This part closes a dust duct in a vacuum dock and leads it into the bag. Coordinates: x across, y to the back, z up.

- Duct's front half: an open channel whose edge lies at y = −62. There its outline is two circles, radius 24.8 at x = 0, z = 36.5 and radius 22.8 at x = 91, z = 184, joined by tangents; the wall is 1.8 mm thick at the edge. The joint is permanent and must not leak.
- Bag chamber: front wall 2.2 mm thick, its front face at y = −53.6, with a 36.8 mm hole at x = 91, z = 184. Behind the wall a foam ring, 33 bore, is squeezed by the bag's collar, whose face is at y = −48.6. The collar slides past when the bag is changed.
- Away from the hole, stay ahead of y = −59.9.
- Up to 26 kPa of vacuum; dusty air.
- V0 flame class; 60,000 a year.

A flat plate with one spigot is enough, moulded in ABS V0 along the spigot, with a straight pull.

The plate is 2 mm thick. Across the channel's 46 mm it sees at most 0.026 × 46²/8 ÷ (2²/6) = 10 MPa under full vacuum, taken as simply supported. Its edge is flush with the channel's; a misfit can overhang by 0.1 mm, the play of the tongue, which does no harm. A tongue, 1.3 thick and 1.5 high, enters the channel with 0.1 mm of play and holds the halves in line while they are welded. An ultrasonic weld between flat faces is not reliably tight, so the plate meets the channel's edge with an energy director: a pointed ridge 0.5 mm wide and 0.4 mm high, all round its front face, along the middle of the channel's 1.8 mm edge. Spread over that edge, its melt is at most 0.5 × 0.4/2 ÷ 1.8 = 0.06 mm thick, so the welded plate's back, at y = −59.94, is still ahead of −59.9.

The spigot is 36.2 mm outside, to pass the 36.8 hole, with a bore of 32.4. It ends at y = −49.2: about 2 mm into the foam ring, so the air cannot escape into the chamber, yet, with the weld's film, over 0.5 mm short of the collar, which can slide past. A 1 mm radius strengthens its root.

The part in build123d (millimetres):

```python
"""Duct back."""

import math
from build123d import *

DRAFT = 0.6
WALL = 2
COVE = WALL / 2
NOZZLE_Z = 36.5
DUCT_Y = (-82, -60)
BAG_INLET = (91, 184)
CHAMBER = (24, 158, -54, 78)
COLLAR_Y = CHAMBER[2] + 5.4


def poly(*corners):
    """A face through corners (x, y) or (x, y, radius)."""
    face = Face(Wire.make_polygon([(x, y, 0) for x, y, *_ in corners]))
    for x, y, *radius in corners:
        if radius and radius[0]:
            face = face.fillet_2d(radius[0], [face.vertices().sort_by_distance((x, y, 0))[0]])
    return face if face.normal_at().Z > 0 else -face


def rect(x0, x1, y0, y1, r=0):
    return poly((x0, y0, r), (x1, y0, r), (x1, y1, r), (x0, y1, r))


def oblong(x, y, w, h, r=0):
    return rect(x - w / 2, x + w / 2, y - h / 2, y + h / 2, r)


def disc(x, y, d):
    return Face(Wire.make_circle(d / 2, Plane((x, y, 0))))


def polar(r, angle, about=(0, 0)):
    return about[0] + r * math.cos(math.radians(angle)), about[1] + r * math.sin(math.radians(angle))


def link(a, ra, b, rb=None):
    """Two circles and the tangents between them."""
    rb = rb or ra
    way = math.degrees(math.atan2(b[1] - a[1], b[0] - a[0]))
    side = math.degrees(math.acos((ra - rb) / math.dist(a, b)))
    p, q, r, s = polar(ra, way + side, a), polar(ra, way - side, a), polar(rb, way - side, b), polar(rb, way + side, b)
    return Face(Wire([Edge.make_three_point_arc(p, polar(-ra, way, a), q), Edge.make_line(q, r), Edge.make_three_point_arc(r, polar(rb, way, b), s), Edge.make_line(s, p)]))


def blunted(face, radius, concave=False):
    """A face with its convex corners rounded, or its concave ones."""
    spots = [(corner, disc(corner.X, corner.Y, 0.2)) for corner in face.vertices()]
    corners = [corner for corner, spot in spots if (spot - face if concave else spot & face).area < 0.42 * spot.area]
    return face.fillet_2d(radius, corners) if corners else face


def prism(sketch, start, end, draft=DRAFT, along="z"):
    """A sketch extruded from start to end, narrowing by the draft. Along y the sketch's axes are x, z; along x they are y, z."""
    plane, sign = {"z": (Plane.XY, 1), "y": (Plane.XZ, -1), "x": (Plane.YZ, 1)}[along]
    plane = plane.offset(sign * start)
    way = plane.z_dir * sign * (end - start)
    solid = Solid.extrude(plane * sketch.face(), way)
    if not draft:
        return solid
    walls = [f for f in solid.faces() if abs(f.normal_at().dot(plane.z_dir)) < 0.5]
    return solid.draft(walls, Plane(plane.origin, z_dir=way), draft)


def coved(sketch, start, end, radius=COVE, draft=DRAFT, along="z"):
    """A prism that is rounded at its corners and round its end: the room of a pocket with fillets."""
    solid = prism(blunted(sketch.face(), radius + 0.1 + abs(end - start) * math.tan(math.radians(draft))), start, end, draft, along)
    return solid.fillet(radius, solid.edges().group_by({"x": Axis.X, "y": Axis.Y, "z": Axis.Z}[along])[-1 if end > start else 0])


def footed(sketch, start, end, radius=COVE, draft=DRAFT):
    """An upright prism with a fillet round its foot."""
    size = sketch.bounding_box()
    floor = prism(oblong(*tuple(size.center())[:2], size.size.X + 10, size.size.Y + 10), start, 2 * start - end, 0)
    solid = floor + prism(sketch, start, end, draft)
    return solid.fillet(radius, solid.edges().filter_by_position(Axis.Z, start - 0.01, start + 0.01).filter_by(Plane.XY) - floor.edges()) - floor


def listed(items):
    return list(items) if isinstance(items, (list, tuple)) else [items]


def cut(solids):
    add(listed(solids), mode=Mode.SUBTRACT)


def pad(sketches, start, end, draft=DRAFT, along="z", foot=0):
    """foot: the radius of a fillet round its root."""
    add([footed(face, start, end, foot, draft) if foot else prism(face, start, end, draft, along) for s in listed(sketches) for face in s.faces()])


def pocket(sketches, start, end, draft=DRAFT, along="z", cove=0):
    """cove: the radius of its inside corners."""
    cut([coved(face, start, end, cove, draft, along) if cove else prism(face, start, end, draft, along) for s in listed(sketches) for face in s.faces()])


def round_corners(part, places, radius=COVE):
    """Fillets the long edges that pass nearest to the places."""
    edges = part.edges().filter_by(lambda edge: edge.length > 10)
    fillet([edges.sort_by_distance(at)[0] for at in places], radius)


def holes(places, d, start, end, draft=0, along="z"):
    pocket([disc(x, y, d) for x, y, *_ in places], start, end, draft, along)


def duct_outline(inset):
    return link((0, NOZZLE_Z), 25 - inset, BAG_INLET, 23 - inset)


front, back, end = DUCT_Y[1] - WALL, DUCT_Y[1], COLLAR_Y - 0.6
with BuildPart() as part:
    pad(duct_outline(0.2), front, back, 0, "y")
    pad(duct_outline(2.1) - duct_outline(3.4), front, front - 1.5, 0, "y")       # tongue that locates the weld
    pad(duct_outline(0.85) - duct_outline(1.35), front, front - 0.4, 30, "y")       # energy director, on the middle of the channel's edge
    pad(disc(*BAG_INLET, 36.2), back, end, DRAFT, "y")       # through the wall and into the inlet gasket
    round_corners(part, [(BAG_INLET[0] - 18.1, back, BAG_INLET[1])])
    holes([BAG_INLET], 32.4, front, end, DRAFT, "y")

result = part.part
```
